- Inner face of a duct's end wall, glued to a foam core 808 mm wide and 441.3 mm high.
- Datum: middle of the core's lower edge; y across, z up.
- Long walls, 23 mm thick, butt against this face at both ends and leave 762 mm of it open to the air.
- A mounting angle of 1.5 mm sheet runs along the foot: one leg 62 mm up this face, the other under the wall. Its inside bend radius is 1.5 mm; for 168 mm at the middle the bend is cut away. The upright leg stops 3 mm short of each long wall.
- A cap covers the top edge, corner brackets the ends.
- Screws of 4.2 mm come through the angle's leg at y = ±330, z = 32 mm, and at y = 228 and 252, z = 51 mm. The last two thread into the angle, which carries their load. The first two pass through 4.5 mm holes in it and thread only into this skin, to keep the wall on the angle; the wall's weight rests on the angle's lower leg.
- Damp air with ammonia and dust, hosed down between batches.
- Needed: 2,000 a year, two to a duct, one for each end wall. The two walls face each other, and y points the same way on both.

This face needs a washable, corrosion-resistant surface more than strength, since the angle takes the wall's weight and the load of the off-centre screws. Only the two screws at y = ±330 hold in the skin itself. In 0.5 mm steel of 270 MPa each pulls out at about 0.85 × 0.5 × 4.2 × 270 = 480 N, and the whole wall weighs only about 30 N. Prepainted galvanised steel, 0.5 mm thick, gives that straight from the coil with no painting afterwards.

It is laser-cut flat. That leaves raw edges, but nearly all are covered: the ends by the corner brackets, the top by the cap and the foot by the angle's leg. Only the 168 mm at the angle's cut-out, 3 mm in each corner and two unused pilot holes stay bare; sealant must close them all once the angle is on.

The sheet is as wide as the core, 808 mm, but starts 1.5 mm above its lower edge. Run down to the edge, it would ride on the inside of the angle's bend and hold the wall off its seat.

Six 3 mm pilot holes are cut with the outline. They show the fitter where the screws go. The off-centre pair is cut at both sides of the middle, and each wall uses one of the two pairs.

The second pair lets one blank suit both of the duct's end walls. Prepainted coil normally has its finish coat on one side, and a blank turned round to show that side from the opposite wall brings a pair cut at 228 and 252 to y = -228 and -252, on the wrong side of the middle. With that pair alone, half of the 2,000 would have to be cut as mirror images. The angle has its holes at both sides too, so the unused pair in the skin lies open to the damp through them until the sealant fills both.

CAD program (CadQuery, mm):

```python
"""Short inner skin, lying flat: x runs across the wall (the brief's y) and y up it (the brief's z)."""

import cadquery as cq

SIDES = (-1, 1)
THICK = 1.5
PILOT_4 = 3
CEILING = 298
SKIN, CORE = 0.5, 22  # skins from prepainted coil, laminated on a core against a fence
BOARD = CORE + 2 * SKIN
IN_Y = 762 / 2
WALL_H = 441.3
OUT_Y = IN_Y + BOARD
SCREW_ROWS = (32, 220, 408)
RIG_Y = 240
CHANNEL_Z = CEILING + 35
CHANNEL_SCREW_Y, CHANNEL_SCREW_Z = 12, 16
ANGLE_SCREW = 330


def panel(length, height, t, *hole_sets, foot=0):
    """One layer of a board, lying flat, its origin in the middle of the board's lower edge."""
    layer = (
        cq.Workplane("XY")
        .center(0, foot)
        .rect(length, height - foot, centered=(True, False))
        .extrude(t)
    )
    for points, d in hole_sets:
        holes = cq.Workplane("XY").pushPoints(points).circle(d / 2).extrude(t)
        layer = layer.cut(holes)
    return layer


ANGLE_PILOTS = [(s * ANGLE_SCREW, SCREW_ROWS[0]) for s in SIDES]
CHANNEL_PILOTS = [(RIG_Y + s * CHANNEL_SCREW_Y, CHANNEL_Z + CHANNEL_SCREW_Z - CEILING) for s in SIDES]
SPARE_PILOTS = [(-y, z) for y, z in CHANNEL_PILOTS]  # one blank, with its finish coat on one side, suits either end wall
SHORT_INNER_PILOTS = (ANGLE_PILOTS + CHANNEL_PILOTS + SPARE_PILOTS, PILOT_4)

result = panel(2 * OUT_Y, WALL_H, SKIN, SHORT_INNER_PILOTS, foot=THICK)
```
